A foot valve on a pump's suction pipe needs a sealing washer that is tight both under 0.7 N from a spring and under 338 N at 16 bar. It closes on a plastic lip with a flat from 14.7 to 15.5 mm diameter, 0.35 mm proud of the face round it. The washer sits on a 6.2 mm collar, held between a 10 mm flange and a flat disc that end up 1.25 mm apart. A rim on the disc, 17.7 mm inside and 1.2 mm high, surrounds it and must not reach the face round the lip before the washer seals; the two mouldings may be 0.1 mm out each. Sandy fresh water at 5 to 40 °C, 200,000 pieces a year.

NBR suits fresh water at these temperatures and is soft enough to close on the lip under a light spring. A plain ring of one thickness can be cut from strip on a steel-rule die.

The thickness is 1.5 mm. Between flange and disc it is squeezed to 1.25 mm, or 17%, which grips it without crushing. Strip 0.2 mm thin would be squeezed only 4%, so its tightness there is to be tested. It also leaves 0.35 + 1.5 - 1.2 = 0.65 mm before the rim lands. Strip that is 0.2 mm thin, with both mouldings out, still leaves 0.25 mm for the rubber to seal.

The outside is 17.5 mm: it covers the whole lip and drops into the 17.7 mm rim, which then keeps it from spreading under pressure. The 6 mm bore stretches over the 6.2 mm collar, so the washer stays centred and in place until the disc is fitted.

The part in OpenSCAD (millimetres):

```openscad
// Seal washer.

$fn = 96;

WASHER_D = 17.5;
WASHER_BORE = 6;
WASHER_T = 1.5;

linear_extrude(height = WASHER_T)
    difference() {
        circle(d = WASHER_D);
        circle(d = WASHER_BORE);
    }
```
